- End wall of a toy villa's upper storey; it carries one end of the main roof. The ground-floor room runs on through it, so the foot needs a wide way through.
- Datum: middle of its foot, on top of the base; y across, z up, in mm.
- Base: 2 thick, flat on the table; slots 7.7 x 1.9 at y ±24.5.
- Front and rear walls: 2 thick, inner faces at y ±31. Each has a slot 9.7 high x 1.9 at z 45 and an open notch 9.7 high at z 79.
- Roof: 2 thick; undersides fall 50° each way from z 149; inside fold radius 2; slots 9.7 x 1.9, 28 down each slope.
- Canopy: two level tabs, 10 x 2, at y ±14, z 103.
- Load: 10 N down from the roof.
- Ships flat; children build it indoors without glue. 100,000 a year.

The slots are 1.9 mm wide, so a 2 mm foam board grips them by being squeezed 0.1 mm. One stroke of a steel-rule die cuts the whole outline.

The panel is 62 mm wide, to fit between the walls. Its wall and roof tabs are 10 mm wide and 4.5 mm long, standing 2.5 mm proud. The roof tabs stand square to the slopes, so the folded roof can't lift straight off. The two feet are 8 mm wide and only 2 mm long, flush with the underside of the base.

A 36 mm doorway leaves two 13 mm legs. They carry 10 N / (2 x 13 x 2 mm²) = 0.19 MPa, against roughly 0.3 MPa that crushes the core; a press test should confirm it.

The apex is rounded to 3 mm to clear the roof's fold. Two slots of 9.7 x 1.9 mm take the canopy, 9 mm above a four-pane window.

CAD program (CadQuery, mm):

```python
"""Left gable."""

from math import cos, radians, sin, tan

import cadquery as cq


def tand(angle):
    return tan(radians(angle))


T = 2
GRIP, PINCH = 0.3, 0.1  # a slot is so much shorter and narrower than its tab, within what the core springs back
TAB = 10
SMALL_TAB = 8
FLUSH = T
PROUD = T + 2.5
LEAD_R, FLUSH_R, EDGE_R = 1.5, 0.5, 1  # corners of tabs; of flush tabs; of panes and plates
APEX_R = 3  # a gable's tip clears the roof's fold
HOUSE_D = 66
MID = HOUSE_D / 2
RIDGE, PITCH = 149, 50  # the gables' apex
LEFT_HIGH_TAB = 79
LEFT_LOW_TAB, HALL_W, LEFT_FEET = 45, 36, (-24.5, 24.5)  # the left gable's ground floor, with a doorway
TALL_PANE, TALL_PITCH = (7, 10.5), (11, 15.5)
HIGH_WINDOW = 80
ROOF_TAB = 28
SHOULDER, LINTEL, BRACKET, BRACKET_R = 44, 47.5, 4, 2
CANOPY_Z = 102
CANOPY_TABS = (-14, 14)
RIGHT = -90
DOWN = 180


def tab(place, way, length, width=TAB):
    """A tab rooted at the place; its lead-in corners lie beyond the slot if it stands out."""
    return (
        cq.Workplane("YZ")
        .rect(width, length, centered=(True, False))
        .extrude(T)
        .edges("|X and >Z")
        .fillet(min(LEAD_R, max(FLUSH_R, length - T)))
        .rotate((0, 0, 0), (1, 0, 0), way)
        .translate((0, *place))
    )


def opening(width, height):
    """A doorway cutter with rounded top corners."""
    return (
        cq.Workplane("YZ")
        .rect(width, height, centered=(True, False))
        .extrude(T)
        .edges("|X and >Z")
        .fillet(BRACKET_R)
    )


half = MID - T
eaves = RIDGE - half * tand(PITCH)

wall = (
    cq.Workplane("YZ")
    .polyline([(0, RIDGE), (-half, eaves), (-half, 0), (half, 0), (half, eaves)])
    .close()
    .extrude(T)
    .edges("|X and >Z")
    .fillet(APEX_R)
)

# its tabs stand square to the slopes, and lock the roof on
for side in (-1, 1):
    on_slope = (
        side * ROOF_TAB * cos(radians(PITCH)),
        RIDGE - ROOF_TAB * sin(radians(PITCH)),
    )
    wall = wall.union(tab(on_slope, -side * PITCH, PROUD))
    for z in (LEFT_LOW_TAB, LEFT_HIGH_TAB):
        wall = wall.union(tab((side * half, z), side * RIGHT, PROUD))

for y in LEFT_FEET:
    wall = wall.union(tab((y, 0), DOWN, FLUSH, SMALL_TAB))

# a doorway with a bracket in each top corner
wall = wall.cut(opening(HALL_W, SHOULDER)).cut(opening(HALL_W - 2 * BRACKET, LINTEL))

windows = (
    cq.Workplane("YZ", origin=(0, 0, HIGH_WINDOW))
    .rarray(*TALL_PITCH, 2, 2)
    .rect(*TALL_PANE)
    .extrude(T)
    .edges("|X")
    .fillet(EDGE_R)
)
slots = (
    cq.Workplane("YZ")
    .pushPoints([(y, CANOPY_Z + T / 2) for y in CANOPY_TABS])
    .rect(TAB - GRIP, T - PINCH)
    .extrude(T)
)

result = wall.cut(windows).cut(slots)
```
